Two battery blocks, 44 kg together, stand side by side in the rolling tray of a tow tug and must not lift or rattle when it crosses floor joints; allow for a 1 g jolt upward. From the middle of the tray's underside, the blocks' tops are at a height of 245 mm and they reach 171 mm to each side, the tray's walls have their outer faces at 178 mm and are 70 mm high, and each has an M5 thread at a height of 48 mm. Fixed guides run 1 mm outside those walls up to a height of 27 mm, and the terminals lie 205 mm from the middle along the blocks. Sixty trays a year are fitted out.

A 1 g jolt is 44 × 9.81 = 432 N, or 216 N at each end, so a single strap over the middle can hold them, provided that its top is stiff enough. I fold it from 3 mm S235, 40 mm wide, laser-cut and powder coated. At the middle it stays far from the terminals at both ends.

It is a bridge with two bends. The top lies on the blocks at 245 mm, and the legs go down outside the tray's walls with their inner faces at 178 mm. They end at 34 mm, 7 mm above the fixed guides, so the tray still rolls freely.

A plain strip is too limp for the top. Each block pushes up at its own middle, 94 mm inside the leg: 216 × 94 = 20,300 N mm on a section of 40 × 3² / 6 = 60 mm³, or 338 N/mm² as a plain beam, against 235 for S235. The legs' stiffness brings that down to about 200 N/mm², but the middle still rises about 5 mm, and the blocks must not lift. So a 10 mm square steel bar, 300 mm long, is welded centrally along the upper face of the top, after folding and before coating. It raises the section's second moment of area from 90 to about 3,200 mm⁴, and cuts the rise to about 0.5 mm, even without the legs' help. The highest stress is then at most about 110 N/mm², in the plain strip just beyond the bar's ends. In a full jolt the blocks still rise by that half millimetre, but at that stress the strap springs back, so no gap stays in which they could rattle.

Block heights and bends vary a little, and a fixed hole would leave the strap either loose or impossible to screw. Each leg therefore has an upright slot, 5.5 mm wide with 6 mm of travel. The strap is pressed down on the blocks and then screwed tight. The screws' clamping holds it by friction, which has to be checked when the battery is serviced.

The part in FreeCAD (millimetres):

```python
"""Battery strap."""

import FreeCAD as App
import Part
from FreeCAD import Vector

SKIN = 3
BEND_R = {2: 2, 3: 3, 5: 6, 6: 8}  # inside radius by thickness
CLEAR = {3: 3.4, 4: 4.5, 5: 5.5, 6: 6.6, 8: 9, 10: 11, 12: 13.5, 16: 17.5}  # clearance holes by thread
TRAY_X = (412, 768)
TRAY_T = 5
BLOCK, STRAP_SCREW_Z = (171, 482, 240), 48
STRAP_BAR = (300, 10, 10)  # welded along the top, which would bow under the blocks' push without it


def rounded_block(half_x, half_y, z_min, z_max, radius):
    """A box centred on the Z axis, with its two top edges along Y rounded."""
    box = Part.makeBox(2 * half_x, 2 * half_y, z_max - z_min, Vector(-half_x, -half_y, z_min))
    edges = [e for e in box.Edges
             if abs(e.CenterOfMass.z - z_max) < 1e-6 and abs(e.CenterOfMass.x) > half_x / 2]
    return box.makeFillet(radius, edges)


TRAY_W = TRAY_X[1] - TRAY_X[0]

x, top, low = TRAY_W / 2 + SKIN, TRAY_T + BLOCK[2] + SKIN, STRAP_SCREW_Z - 14
outside = rounded_block(x, 20, low, top, BEND_R[SKIN] + SKIN)
inside = rounded_block(x - SKIN, 21, low - 1, top - SKIN, BEND_R[SKIN])
strap = outside.cut(inside)

# it is pressed down on the blocks, then screwed tight
r = CLEAR[5] / 2
z1, z2 = STRAP_SCREW_Z - 3, STRAP_SCREW_Z + 3
start = -x - 1
slot = Part.Wire([
    Part.LineSegment(Vector(start, r, z1), Vector(start, r, z2)).toShape(),
    Part.Arc(Vector(start, r, z2), Vector(start, 0, z2 + r), Vector(start, -r, z2)).toShape(),
    Part.LineSegment(Vector(start, -r, z2), Vector(start, -r, z1)).toShape(),
    Part.Arc(Vector(start, -r, z1), Vector(start, 0, z1 - r), Vector(start, r, z1)).toShape(),
])
strap = strap.cut(Part.Face(slot).extrude(Vector(2 * x + 2, 0, 0)))

bar = Part.makeBox(*STRAP_BAR, Vector(-STRAP_BAR[0] / 2, -STRAP_BAR[1] / 2, top))
strap = strap.fuse(bar).removeSplitter()

result = strap
Part.show(result)
```
